This tube carries the nosepiece of a hand riveter and houses its moving chuck. All positions are measured rearward from its front face.

- Nosepiece: M7 x 0.75 thread 6.5 mm long, 10 mm hexagon head seated on the front face.
- Chuck case: 18 mm diameter, with a 10 mm front face bevelled 20 degrees behind it. At its foremost point that face stands at 6.4 mm, where the tube must stop it. It moves 11.6 mm back from there.
- Body: its front face is at 68 mm, with an M24 x 1.5 socket. The tube enters 20 mm and must be able to go 2.5 mm deeper.
- A 6 mm lock nut sits on the same thread, ahead of the body.
- The user sets the depth by hand.
- Load: 12 kN of compression at each rivet.
- Damp, filings; 30,000 a year.

The tube has to be slim and hard-wearing and carry 12 kN, so it is C45 bar, turned, hardened and chromed.

A 19 mm bore leaves 0.5 mm round the chuck case. A 140 degree drill point leaves the bore's floor at the same 20 degrees as the case's bevel, so the two meet on a full ring with no extra cut.

The outside is 24 mm. Behind the grip a 22 mm relief, 2.5 mm long, ends the thread and lets the lock nut back off when the tube goes deeper. It is the thinnest ring: 97 mm², or 124 MPa at 12 kN.

A knurled band of 24.6 mm, from 42 to 59.5 mm, gives fingers a hold for setting the depth. Ahead of it run eight flutes, 0.5 mm deep, which leave 2 mm of wall. The total length is 88 mm, which puts 20 mm of thread in the body.

The part in CadQuery (millimetres):

```python
"""Nose tube."""

from math import radians, tan
import cadquery as cq

TUBE_D = 24
TUBE_TIP_D = 13
TUBE_CONE_L = 7.5
FLUTES, FLUTE_D, FLUTE_DEPTH, FLUTE_L = 8, 8, 0.5, 39
KNURL_D, KNURL_FROM, KNURL_TO = 24.6, 42, 59.5
TUBE_L = 88
TUBE_BORE = 19
TUBE_WALL = 8
TUBE_THREAD = 24
DRILL_POINT = 140
NECK_D, NECK_L = 22, 2.5  # the thread's relief, over which the lock nut backs off
NOSE_THREAD = 7
SINK = 0.3


def tube_floor(d):
    return TUBE_WALL - (TUBE_BORE - d) / 2 * FLOOR_SLOPE


FLOOR_SLOPE = 1 / tan(radians(DRILL_POINT / 2))
TUBE_THREAD_FROM = KNURL_TO + NECK_L
FLUTE_CIRCLE = TUBE_D + FLUTE_D - 2 * FLUTE_DEPTH

r, band, thread = TUBE_D / 2, KNURL_D / 2, TUBE_THREAD / 2
tube = (
    cq.Workplane("XZ")
    .polyline([
        (NOSE_THREAD / 2 + SINK, 0),
        (TUBE_TIP_D / 2, 0),
        (r, TUBE_CONE_L),
        (r, KNURL_FROM - 0.3),
        (band, KNURL_FROM),
        (band, KNURL_TO),
        (NECK_D / 2, KNURL_TO),
        (NECK_D / 2, TUBE_THREAD_FROM),
        (thread, TUBE_THREAD_FROM),
        (thread, TUBE_L - 1),
        (thread - 1, TUBE_L),
        (TUBE_BORE / 2, TUBE_L),
        (TUBE_BORE / 2, TUBE_WALL),
        (NOSE_THREAD / 2, tube_floor(NOSE_THREAD)),
        (NOSE_THREAD / 2, SINK),
    ])
    .close()
    .revolve(360, (0, 0, 0), (0, 1, 0))
)

flutes = (
    cq.Workplane("XY")
    .polarArray(FLUTE_CIRCLE / 2, 0, 360, FLUTES)
    .circle(FLUTE_D / 2)
    .extrude(FLUTE_L)
)
flute_ends = (
    cq.Workplane("XY", origin=(0, 0, FLUTE_L))
    .polarArray(FLUTE_CIRCLE / 2, 0, 360, FLUTES)
    .sphere(FLUTE_D / 2)
)

result = tube.cut(flutes).cut(flute_ends)
```
